Carries a track's drive sprocket on a gear motor's shaft.

- Datum: the shaft's shoulder and axis.
- Shaft: 30 mm, 51.5 mm long from the shoulder, with a key 8 × 7 × 45 and an M10 thread in its end for a 38 mm retaining washer.
- Sprocket: 12.7 mm plate, its inner face 32.65 mm from the shoulder. Its bore and bolt holes can be cut to suit.
- The track's guide horns pass round the hub, with their tips 54 mm from the axis.
- Torque: 124 N m rated, 150 N m peak, in both directions, with shocks.
- Mud, water and grit.
- The sprocket wears and must come off without disturbing the shaft.
- Quantity: 600 a year.

The sprocket is a wearing plate, so the hub stays on the shaft and the plate bolts to a flange. I turn the hub from C45 bar and broach the keyway. At 150 N m the key carries 10 kN, about 90 MPa on its side in the hub.

The flange is 96 mm across, which leaves 6 mm to the passing horns. It is 16 mm thick, so four M8 threads go through it with two diameters of engagement. On their 76 mm circle each bolt takes about 1 kN at peak torque.

A 48 mm spigot in front of the flange centres the sprocket, so the bolts only drive it. The same diameter behind leaves 5.7 mm of steel over the keyway. The hub is 52 mm long, which covers the whole key and gives the end washer a face to clamp.

CAD program (FreeCAD, mm):

```python
"""Sprocket hub."""

import math
import FreeCAD as App
import Part
from FreeCAD import Vector

T13 = 12.7
KEY_W = 8
KEY_HUB = 3.3
TRACK_Y = 415
HUB_Y, HUB_L, HUB_PILOT, HUB_BOLTS, HUB_FLANGE_T = 376, 52, 48, 76, 16  # sprocket hub
HUB_FLANGE = TRACK_Y - T13 / 2 - HUB_Y
SPROCKET_SHAFT = 30


def stepped(steps, inside=False, edge=0.5):
    """(radius, z) along turned steps (diameter, length) from z = 0, with every outside corner chamfered."""
    points, z, way = [], 0, -1 if inside else 1
    for i, (d, length) in enumerate(steps):
        low = i == 0 or way * (d - steps[i - 1][0]) > 0
        high = i == len(steps) - 1 or way * (d - steps[i + 1][0]) > 0
        points += [(d / 2 - way * edge, z), (d / 2, z + edge)] if low else [(d / 2, z)]
        z += length
        points += [(d / 2, z - edge), (d / 2 - way * edge, z)] if high else [(d / 2, z)]
    return points


def turn(outside, bore):
    points = [Vector(r, 0, z) for r, z in stepped(outside) + stepped(bore, True)[::-1]]
    profile = Part.Face(Part.makePolygon(points + points[:1]))
    return profile.revolve(Vector(0, 0, 0), Vector(0, 0, 1), 360)


def hub_keyway(d, length):
    return Part.makeBox(d / 2 + KEY_HUB, KEY_W, length, Vector(0, -KEY_W / 2, 0))


def ring(centre, d, count, start=0):
    return [(centre[0] + d / 2 * math.cos(a), centre[1] + d / 2 * math.sin(a)) for a in (math.radians(start + 360 * i / count) for i in range(count))]


hub = turn(
    [(HUB_PILOT, HUB_FLANGE - HUB_FLANGE_T), (96, HUB_FLANGE_T), (HUB_PILOT, HUB_L - HUB_FLANGE)],
    [(SPROCKET_SHAFT + 0.02, HUB_L)],
)
hub = hub.cut(hub_keyway(SPROCKET_SHAFT, HUB_L))
for x, y in ring((0, 0), HUB_BOLTS, 4, 45):
    hub = hub.cut(Part.makeCylinder(8 / 2, HUB_L, Vector(x, y, 0)))  # tapped M8

result = hub.removeSplitter()
Part.show(result)
```
